The cook turns our grill's handwheel by a grip beside the fire, with greasy hands and often without gloves. Please design the piece that the hand holds.

It goes on a plain steel pin, 10 mm in diameter, which sticks out of the wheel's rim. It is slipped on from the plain end, before the pin is welded to the rim. Between the rim's edge and the pin's 14 mm head there are 117 mm free. The pin conducts heat from the wheel, so the hand should be kept off it. The pull is at most 50 N. Rain, soot and washing must do no harm, and nothing may char or crack. One per grill, 300 a year.

Wood would char and crack in this place, and a solid sleeve would take the pin's heat. An open coil of 3 mm stainless wire touches the pin only at its ends, even under the full pull, and lets air through.

The middle has ten and a half turns, 23 mm across the outside at 8 mm pitch. They stand 3.5 mm clear of the pin all round, and the 5 mm gaps between the wires let air and water pass. At each end, two turns narrow to a 10 mm inside diameter and sit on the pin, where they can be tacked. Half a turn of middling radius joins each end to the body, so the wire runs on without a kink and the coil stays centred.

The whole is about 114 mm long and fills the space between rim and head; with eleven turns in the middle it would be 118 mm, and too long. A wire coiler makes it in one run, and it is passivated after the tacks.

The pull sets the thickness of the wire. With the coil's ends held and 50 N spread along it, 2 mm wire would bend about 7 mm in the middle, and have only 4 mm of room. From about 30 N it would lie on the hot pin, and the fingers could touch the pin through the gaps. The 3 mm wire is five times as stiff, and bends about 1.5 mm of its 3.5 mm. Each end is tacked where it leaves the pin, so that it is held as this sum takes it to be.

The part in CadQuery (millimetres):

```python
"""Grip coil. An open coil that stays cool; its narrow end turns sit on the pin."""

from math import pi
import cadquery as cq

COIL_WIRE, COIL_RISE = 3, 0.8  # stiff enough to stay off the pin; rise: pitch over radius
COIL = [(2, 6.5), (0.5, 8.25), (10.5, 10), (0.5, 8.25), (2, 6.5)]  # turns, radius

edges = []
x, z, side = COIL[0][1], 0, 1
for r in [r for turns, r in COIL for _ in range(int(2 * turns))]:
    half_turn = cq.Wire.makeHelix(COIL_RISE * r, COIL_RISE * r / 2, r)
    place = cq.Location((x - side * r, 0, z), (0, 0, 1), 90 - 90 * side)
    edges += half_turn.moved(place).Edges()
    x, z, side = x - 2 * side * r, z + COIL_RISE * r / 2, -side
path = cq.Wire.assembleEdges(edges).clean()

result = (
    cq.Workplane(cq.Plane((COIL[0][1], 0, 0), (1, 0, 0), (0, 2 * pi, COIL_RISE)))
    .circle(COIL_WIRE / 2)
    .sweep(path, isFrenet=True)
)
```
